This flange takes the torque from a wrist joint's gear to the neighbouring link. Heights are from its coupling face, positive into the joint.

- Gear ring: 43.2 mm bore, 60 mm outside, face at 10 mm, twelve M3 screws on a 54 mm circle. Grease inside the bore must not leak along that face.
- A hollow steel axle with an 11 mm foot stands in the middle.
- A lip seal for a 70 mm shaft lies between 5.8 and 9.8 mm.
- The link has a 68 mm bore, 7 mm deep, and eight M3 threads on 78 mm, with hexagon screws and 7 mm washers.
- The joint's housing starts at 5.5 mm and covers those screws, so they are tightened from the side.
- A radial M3 screw in the link, 4 mm below the face, may be used for locking.
- 56 N m in work, 74 N m in a brake stop.
- 6,000 a year.

No key can reach the link's screws from above, so the rim is a bayonet. Eight 7.4 mm keyholes pass heads and washers, and a 12° twist brings the shanks to the ends of 3.4 mm slots. The rim is only 2.5 mm thick, which leaves 3 mm under the housing for the heads and a spanner. At about 2.2 kN a screw and a friction of 0.15, the joint holds 8 × 2,200 × 0.15 × 0.039 = 103 N m, above the 74 N m of a brake stop.

The pilot is 6 mm long, so that a notch in it can take the lock screw and stop the twist from undoing.

I turn it from 6061-T6, from both sides. A 2 mm deep recess centres the gear ring, and a 6 mm web takes its screws. An O-ring groove inside the screw circle keeps the grease in. The 70 mm seal track ends in a 20° cone, which lifts the lip on without cutting it. Bare 6061-T6 is too soft for that track: at about 95 HB it has a third of the hardness that handbooks ask, 30 HRC or some 285 HB, and lip and dust would wear a groove in it. So track and cone are hard-anodised, about 0.03 mm thick, and polished. Half of the coat grows outward, so I turn the track to 69.97 mm, and it measures 70 mm when coated. All else is masked, as the fits need their size and the coupling face carries the arm's earth.

The model, in CadQuery:

```python
"""Small output flange."""

import math
import cadquery as cq

CLEAR = {2: 2.4, 3: 3.4, 4: 4.5, 5: 5.5, 6: 6.6, 8: 8.5, 10: 11}
WASHER = {3: (7, 0.5), 4: (9, 0.8), 6: (12, 1.6)}  # ISO 10673 N, captive: outside, thickness
LEAD = 0.4  # lead-in chamfer of every seat
COUPLING_PLAY = 0.1  # of the pilot between two modules
SEAL_LEAD = 20  # degrees: lead-in of each step that a seal's lip passes
CORD, SQUEEZE = 1.5, 0.25  # the O-rings that shut the gear's room, and the share by which they are squeezed
CORD_GROOVE = 2  # width
PILOT = 2
BAYONET_PILOT = 6  # long enough for the lock screw's notch
LOCK_NOTCH = 3.1
SPIGOT_WALL = 3

# Z runs from the output face to the cap, X out of the side port
axle = 12  # drawn tube that carries the wires
radius = 45
port_bore = 68
screw = 3  # coupling screws
screws = 8
circle = 78
lip = 2.5  # bright rim of the output flange
seal_bore = 70
flange_ring = 45  # bore of the O-ring under the rigid ring
gear_screw = 3
spline = 60  # outside of the rigid ring
spline_circle = 54
floor, face = 4, 10  # levels: floor of the flange, rigid ring
flange_radius = radius - 0.5
keyhole = WASHER[screw][0] + 0.4

GEAR_SCREWS = 12
BAYONET = 12  # degrees from a keyhole to the end of its track


def polar(radius, angle):
    return radius * math.cos(math.radians(angle)), radius * math.sin(math.radians(angle))


def underside_at(z):
    return cq.Workplane(cq.Plane((0, 0, z), (1, 0, 0), (0, 0, -1)))


def chamfered(outline):
    """Corners given as (r, z, c) are broken by c."""
    points = []
    for before, corner, after in zip(outline[-1:] + outline[:-1], outline, outline[1:] + outline[:1]):
        if len(corner) == 2:
            points.append(corner)
            continue
        for other in (before, after):
            share = corner[2] / math.dist(corner[:2], other[:2])
            points.append(tuple(a + (b - a) * share for a, b in zip(corner[:2], other[:2])))
    return points


def seal_lead(rise):
    """Length of the cone that lifts a seal's lip by this much."""
    return round(rise / math.tan(math.radians(SEAL_LEAD)), 1)


def tracks():
    """The coupling's heads pass the keyholes, and a twist brings the shanks to the ends of these tracks."""
    inner, outer = (circle - CLEAR[screw]) / 2, (circle + CLEAR[screw]) / 2
    sketch = underside_at(0)
    for k in range(screws):
        start = (k + 0.5) * 360 / screws
        end = start + BAYONET
        sketch = (
            sketch.moveTo(*polar(inner, start))
            .threePointArc(polar(inner, start + BAYONET / 2), polar(inner, end))
            .tangentArcPoint(polar(outer, end), relative=False)
            .tangentArcPoint(polar(outer, start), relative=False)
            .tangentArcPoint(polar(inner, start), relative=False)
            .close()
        )
    return sketch.extrude(-lip)


def flange_outline():
    """The seal's track and its cone are hard-anodised, 0.03 thick, and polished; they are drawn as coated. All else is masked."""
    pilot, seal, bore = (port_bore - COUPLING_PLAY) / 2, seal_bore / 2, (axle - 1) / 2
    hollow = port_bore / 2 - SPIGOT_WALL
    return [(bore, floor, LEAD), (hollow, floor), (hollow, -BAYONET_PILOT, LEAD), (pilot, -BAYONET_PILOT, LEAD), (pilot, 0), (flange_radius, 0, LEAD),
            (flange_radius, lip), (seal, lip), (seal, face + PILOT - seal_lead(0.6)), (seal - 0.6, face + PILOT), (spline / 2, face + PILOT, LEAD),
            (spline / 2, face), (bore, face, 0.2)]


piece = cq.Workplane("XZ").polyline(chamfered(flange_outline())).close().revolve(360, (0, 0, 0), (0, 1, 0))
piece = piece.cut(tracks())

# notch for the lock screw
notch = cq.Workplane("XY", origin=(port_bore / 2, 0, -BAYONET_PILOT)).box(
    4 * SPIGOT_WALL, LOCK_NOTCH, BAYONET_PILOT - PILOT, centered=(True, True, False)
)
piece = piece.cut(notch)

keyholes = (
    underside_at(0)
    .polarArray(circle / 2, 180 / screws + BAYONET, 360, screws)
    .circle(keyhole / 2)
    .extrude(-lip)
)
gear_screw_holes = (
    underside_at(floor)
    .polarArray(spline_circle / 2, 180 / GEAR_SCREWS, 360, GEAR_SCREWS)
    .circle(CLEAR[gear_screw] / 2)
    .extrude(floor - face)
)
piece = piece.cut(keyholes).cut(gear_screw_holes)

# mean diameter and depth of the O-ring's groove, between the rigid ring's teeth and its screws
groove_circle, depth = flange_ring + CORD, round(CORD * (1 - SQUEEZE), 1)
groove = (
    cq.Workplane("XY", origin=(0, 0, face - depth))
    .circle((groove_circle + CORD_GROOVE) / 2)
    .circle((groove_circle - CORD_GROOVE) / 2)
    .extrude(depth)
)

result = piece.cut(groove)
```
